The twelve coils of a motor have to be linked into three phases and joined to three leads, with no joints made wire to wire. Radii are from the shaft axis, angles seen from the output end.

- 24 coil ends, bare and about 1 mm thick, 29.4 mm out along each tooth (every 30°), 3.5 mm anticlockwise of its centreline and 4.6 mm clockwise.
- Leads of 1.5 mm², 2.5 mm over the insulation and 4 mm apart, leave toward 249°.
- Support: a wall between radii of about 28.5 and 30.5 mm, and guards from 20.1 to 21.2 mm. Coils fill the space between, right under the board.
- Barrel bore 64 mm. A ring of 12 mm radius turns in the middle, and a sensor holder fills radii up to 18.5 mm within 60° of 0°.
- 10 A, 20 A for moments. 6,000 a year.

A flat ring of FR4, 1.6 mm thick, reaches all 24 ends at once, and its copper makes the links. It spans radii from 19.5 to 31.3 mm: it rests on both the guards and the outer wall, and clears the barrel by 0.7 mm.

Each coil end has a 1.3 mm hole, loose enough for the board to drop over 24 wires together.

The leads cannot be soldered over the coils, because their ends would come through onto the windings. A tongue therefore reaches inward to 15.5 mm at 249°, away from the sensor holder and 3.5 mm clear of the turning ring. Its three 1.9 mm holes lie in a row 17.8 mm from the axis and 4 mm apart, inside the guards. The corners where the tongue meets the ring are rounded to 1.2 mm.

The model, in CadQuery:

```python
"""Phase board. z = 0 lies on the rear insulator's wall and guards."""

import math
import cadquery as cq

EXIT_ANGLE = 249
LEAD_PITCH = 4
SLOTS = 12
TOOTH_W = 5.2
TOOTH_ROOT = 28.4
LINER_T = 0.25
LINER_PLAY = 0.05
LINED = LINER_PLAY + LINER_T
WIRE_PITCH = 1.15
INNER_TURNS, OUTER_TURNS = 6, 4  # finished coils leave a lane of 2.4 from the mouth to the slot's back, for a needle 2 wide
COIL_U = TOOTH_ROOT - LINED - WIRE_PITCH / 2
COIL_R1 = TOOTH_W / 2 + LINED + WIRE_PITCH / 2
COIL_R2 = COIL_R1 + WIRE_PITCH
JOG_R = 1.65
JOG_ANGLE = 60
JOG_L = 0.3
TAIL_U = COIL_U + 2 * JOG_R * (1 - math.cos(math.radians(JOG_ANGLE))) + JOG_L * math.sin(math.radians(JOG_ANGLE))
RING_IN, RING_OUT, RING_T = 19.5, 31.3, 1.6
TONGUE_R, TONGUE_ANGLE = 15.5, 24
LEAD_PAD_X, LEAD_HOLE = 17.8, 1.9
TAIL_HOLE = 1.3


def polar(r, angle):
    return r * math.cos(math.radians(angle)), r * math.sin(math.radians(angle))


def turned(x, y, angle):
    c, s = polar(1, angle)
    return x * c - y * s, x * s + y * c


def sector(r0, r1, half, middle=0):
    """A piece of a ring, half degrees to each side of middle."""
    start, end = middle - half, middle + half
    return (
        cq.Workplane("XY")
        .moveTo(*polar(r0, start))
        .threePointArc(polar(r0, middle), polar(r0, end))
        .lineTo(*polar(r1, end))
        .threePointArc(polar(r1, middle), polar(r1, start))
        .close()
    )


TOOTH_ANGLES = [k * 360 / SLOTS for k in range(SLOTS)]


def tail_places():
    """Where the start and the finish of each coil stand, seen from the rear."""
    return [[turned(TAIL_U, -coil_path()[end][1], a) for end in (0, -1)] for a in TOOTH_ANGLES]


def coil_path():
    """Where the wire lies along the slots, as (x, y): one layer from the yoke to the shoe, then a shorter one back to the yoke, where the slot is wide."""
    inner = [(-k * WIRE_PITCH, side * COIL_R1) for k in range(INNER_TURNS) for side in (1, -1)]
    outer = [(-k * WIRE_PITCH, side * COIL_R2) for k in reversed(range(OUTER_TURNS)) for side in (1, -1)]
    return inner + outer


def is_tongue_corner(edge):
    c = edge.Center()
    return math.hypot(c.x, c.y) < RING_IN + 0.1 and c.y > 1


def ring():
    """Seen from the rear. Its tongue takes the leads inside the guards, clear of the coils."""
    return (
        cq.Workplane("XY")
        .circle(RING_OUT)
        .circle(RING_IN)
        .extrude(RING_T)
        .union(sector(TONGUE_R, RING_IN + 1, TONGUE_ANGLE, -EXIT_ANGLE).extrude(RING_T))
        .edges("|Z")
        .filter(is_tongue_corner)
        .fillet(1.2)
    )


def lead_pads():
    return [turned(LEAD_PAD_X, -k * LEAD_PITCH, -EXIT_ANGLE) for k in (-1, 0, 1)]


board = (
    ring()
    .faces(">Z")
    .workplane(origin=(0, 0, 0))
    .pushPoints([place for pair in tail_places() for place in pair])
    .hole(TAIL_HOLE)
    .pushPoints(lead_pads())
    .hole(LEAD_HOLE)
)

result = board
```
